- Holds three antennas at the tail of a racing drone that often lands on its back.
- Datum: top of the 2 mm roof plate is z = 0; x left, y aft. The plate ends at y = 83.7 and is 35.4 mm wide there.
- Fixing points: two M2.5 × 10 screws at (±6.8, 76), from above.
- Posts at (±14, 80): 5 mm hexagons below the plate, screw heads 5.7 mm across above it.
- Video antenna: boot 5.8 mm in diameter, on a lead whose 3.5 mm plug must pass through.
- Two receiver whips in 3 mm tubes, 40° to 60° apart in angle, on thin leads.
- All three leads come from under the plate. Antennas must stay in during a crash and pull out by hand for replacement.
- Room: aft of y = 69. The largest propellers pass at x = ±19, 7 mm below the plate's top.
- 3,000 a year.

A stiff bracket would pass each crash into the antennas, so this one is TPU and bends with them. Being soft, it can also hold them by squeeze alone.

A mouth slides over the plate's tail. A tongue 21.4 mm wide runs forward between the posts, above and below the plate, and takes the two screws. They close on threaded inserts pressed in from below, because threads in TPU would tear.

Three sockets lean 30° aft. The video antenna stands in the middle; the whips start 10 mm to each side and splay by 25°, so they stand 50° apart. Each seat is 13 mm deep and 0.2 mm under the antenna's diameter. Below it a narrower way takes the lead: 3.8 mm for the video plug, 1.8 mm for the whips. A round web ties the sockets together.

The mould opens fore and aft and parts through the sockets' axes. The slanted bores need a loose core pin each, and a slide forms the screw holes.

CAD program (FreeCAD, mm):

```python
"""Antenna mount. Slides over the top plate's tail, where two screws hold it."""

import math
import FreeCAD as App
import Part
from FreeCAD import Vector

PLATE_T = 2
SOCKET_GRIP = 0.2  # interference of the soft antenna sockets
TAIL_Y = 83.7
MOUNT_Y, MOUNT_LEAN, MOUNT_SPLAY, MOUNT_SPREAD, MOUNT_DRAFT = 88, 30, 25, 10, 1
MOUNT_FLANGE, MOUNT_LIP, MOUNT_HALF, MOUNT_BACK, MOUNT_HOLE = 3, 6, 16, 93, 3.5
MOUNT_PARTING = MOUNT_Y + MOUNT_FLANGE * math.tan(math.radians(MOUNT_LEAN))
MOUNT_SCREWS = [(s * 6.8, 76) for s in (1, -1)]
MOUNT_TONGUE = [(0, 75.5, 8), (6, 71.5, 3), (10.4, 72.5, 3.5), (10.7, TAIL_Y + 2, 0)]
SOCKET_H, SOCKET_SWELL, MOUNT_ROUND = 12, 0.9, 0.7
SADDLE_D, SADDLE_RISE = 6, 3  # the round web between the sockets
SOCKET_DEPTH, SOCKET_LEAD_IN = 13, 0.4
VIDEO_SOCKET, WHIP_SOCKET = (12, 5.8, 3.8), (7, 3, 1.8)  # outside, seat, cable way; the MMCX plug passes through the larger way


def outline(corners):
    """A closed wire through corners (x, y) or (x, y, radius)."""
    points = [Vector(c[0], c[1], 0) for c in corners]
    bends = []
    for i, corner in enumerate(points):
        radius = corners[i][2] if len(corners[i]) > 2 else 0
        before = (points[i - 1] - corner).normalize()
        after = (points[(i + 1) % len(points)] - corner).normalize()
        half = before.getAngle(after) / 2
        reach = radius / math.tan(half)
        middle = corner + (before + after).normalize() * (radius / math.sin(half) - radius)
        bends.append((corner + before * reach, middle, corner + after * reach))
    edges = []
    for i, (start, middle, end) in enumerate(bends):
        edges.append(Part.LineSegment(bends[i - 1][2], start).toShape())
        if start != end:
            edges.append(Part.Arc(start, middle, end).toShape())
    return Part.Wire(edges)


def about_y(half):
    """A half outline, mirrored about the y axis."""
    return half + [(-x, *rest) for x, *rest in reversed(half) if x]


def upright(wire):
    """A wire of the XY plane, stood up in the XZ plane."""
    return wire.rotated(Vector(0, 0, 0), Vector(1, 0, 0), 90)


def turned(profile):
    """A round piece about the z axis, from its half section (r, z)."""
    return Part.Face(upright(outline(profile))).revolve(Vector(0, 0, 0), Vector(0, 0, 1), 360)


def socket_place(side):
    """The foot of a socket of the antenna mount, whose z = 0 is the top plate's top: side is 0 for the video antenna, 1 or -1 for a whip."""
    lean = App.Rotation(Vector(1, 0, 0), -MOUNT_LEAN) * App.Rotation(Vector(0, 1, 0), side * MOUNT_SPLAY)
    axis = lean.multVec(Vector(0, 0, 1))
    x_dir = Vector(0, 1, 0).cross(axis)
    return App.Placement(Vector(side * MOUNT_SPREAD, MOUNT_Y, 0), App.Rotation(x_dir, axis.cross(x_dir), axis, "ZXY"))


SOCKETS = {0: VIDEO_SOCKET, 1: WHIP_SOCKET, -1: WHIP_SOCKET}


def socket_bore(side, beyond=1):
    """A closed seat that squeezes the antenna all round, with a lead-in, and the cable way under its floor."""
    _, seat, way = SOCKETS[side]
    r, floor = (seat - SOCKET_GRIP) / 2, SOCKET_H - SOCKET_DEPTH
    bore = turned([(0, -SOCKET_H), (way / 2, -SOCKET_H), (way / 2, floor), (r, floor), (r, SOCKET_H - SOCKET_LEAD_IN), (r + SOCKET_LEAD_IN, SOCKET_H),
                   (r + SOCKET_LEAD_IN, SOCKET_H + beyond), (0, SOCKET_H + beyond)])
    return bore.transformed(socket_place(side).toMatrix())


low = -PLATE_T - MOUNT_LIP


def bar(y, taper=0):
    """The outline of the bar at y, drawn in by the taper from the parting."""
    inset = abs(y - MOUNT_PARTING) * math.tan(math.radians(taper))
    slope = 2 / (MOUNT_FLANGE - low)  # of the bar's ends
    across = math.hypot(1, slope)
    corners = [(MOUNT_HALF - 1.5 + inset * (slope - across), low + inset, 4 - inset),
               (MOUNT_HALF + 0.5 - inset * (slope + across), MOUNT_FLANGE - inset, 3 - inset)]
    return upright(outline(about_y(corners))).translated(Vector(0, y, 0))


tongue = Part.Face(outline(about_y(MOUNT_TONGUE)).translated(Vector(0, 0, low + 0.1)))
tongue = tongue.extrude(Vector(0, 0, MOUNT_FLANGE - low - 0.2))
tongue = tongue.makeFillet(MOUNT_ROUND, [e for e in tongue.Edges if e.CenterOfMass.z > MOUNT_FLANGE - 0.11])

mount = Part.makeLoft([bar(MOUNT_PARTING), bar(TAIL_Y, MOUNT_DRAFT)], True, True)
pieces = [Part.makeLoft([bar(MOUNT_PARTING), bar(MOUNT_BACK, 15)], True, True), tongue]
for side, (outside, _, _) in SOCKETS.items():
    r, foot = outside / 2, outside / 2 + SOCKET_SWELL
    section = [(0, -r), (r - 0.5, -r, 1.5), (foot, 0, 4), (foot, 4.5, 4), (r, 7, 5), (r, SOCKET_H, MOUNT_ROUND), (0, SOCKET_H)]
    pieces.append(turned(section).transformed(socket_place(side).toMatrix()))
saddle = socket_place(0).multVec(Vector(0, 0, SADDLE_RISE))
reach = socket_place(1).multVec(Vector(0, 0, SADDLE_RISE)).x
pieces.append(Part.makeCylinder(SADDLE_D / 2, 2 * reach, saddle - Vector(reach, 0, 0), Vector(1, 0, 0)))
for piece in pieces:
    mount = mount.fuse(piece).removeSplitter()

# the mouth that takes the plate
mount = mount.cut(Part.makeBox(3 * MOUNT_HALF, 30, PLATE_T, Vector(-1.5 * MOUNT_HALF, TAIL_Y - 30, -PLATE_T)))
for side in SOCKETS:
    mount = mount.cut(socket_bore(side))
for x, y in MOUNT_SCREWS:
    mount = mount.cut(Part.makeCylinder(MOUNT_HOLE / 2, MOUNT_FLANGE - low + 2, Vector(x, y, low - 1)))

result = mount.removeSplitter()
Part.show(result)
```
